The hood of an enclosed machine is a welded steel frame with thin skins. At each side, a member under the roof ties the front corner post to the rear one. That member is yours; we need 120 a year.

The posts are 30 mm square mild steel tube, and their facing sides are 855 mm apart. The roof sheet lies on top of your member and the side sheet against its outer face. Both are 1.5 mm steel and are welded to it, so both faces must be flat and flush with the posts. Inward and downward you have 60 mm before anything moves.

Allow for a fitter leaning on the roof's edge with 300 N at mid-length. The roof should not visibly dip: keep it under 1 mm. The whole hood works indoors.

Two flat faces at right angles, welded ends and a modest bending load point to square tube. S235 tube of 30 × 30 × 2 mm matches the posts, so all faces come flush and the end welds run round a full square. It is sawn to 855 mm and needs no other work.

Treated as simply supported, 300 N at the middle gives 300 × 855 / 4 = 64,100 Nmm. With its rounded corners the section modulus is 1,860 mm³, so the stress is 34 MPa. The dip is 300 × 855³ / (48 × 206,000 × 28,000) = 0.68 mm, inside the limit before the welded ends and skins help.

A 20 × 20 × 2 mm tube has about a quarter of the inertia and would dip more than 2 mm. An open angle would give the same two faces but twist under a load at the roof's edge. The 2 mm wall also takes the skins' welds without burning through.

The part in build123d (millimetres):

```python
"""Hood cross rail."""

from functools import cache
from types import SimpleNamespace as Sizes
from build123d import *

CUT = Mode.SUBTRACT
DEPTH = 918
SKIN = 1.5
BACK = DEPTH / 2
IN_Y = BACK - SKIN
HOOD_TUBE = Sizes(w=30, wall=2, r=3)
HOOD_Y = IN_Y - HOOD_TUBE.w / 2
HOOD_CROSS = 2 * HOOD_Y - HOOD_TUBE.w


def span(size):
    return sorted(size) if isinstance(size, (tuple, list)) else (-size / 2, size / 2)


def pad(wide, high, r, z, points=((0, 0),), mode=Mode.ADD, plane=Plane.XY):
    """Rectangles with corners of radius r, slots if r is half the width, extruded over the span z."""
    low, top = span(z)
    with BuildSketch(plane.offset(low)) as outline:
        with Locations(*points):
            if 2 * r >= min(wide, high):
                SlotOverall(max(wide, high), min(wide, high), rotation=90 * (high > wide))
            elif r:
                RectangleRounded(wide, high, r)
            else:
                Rectangle(wide, high)
    extrude(outline.sketch, top - low, dir=plane.z_dir, mode=mode)


def tube(section, long):
    pad(section.w, section.w, section.r, long, plane=Plane.YZ)
    pad(section.w - 2 * section.wall, section.w - 2 * section.wall, section.r - section.wall, long, plane=Plane.YZ, mode=CUT)


@cache
def make_hood_cross_rail():
    with BuildPart() as piece:
        tube(HOOD_TUBE, HOOD_CROSS)
    return piece.part


result = make_hood_cross_rail()
```
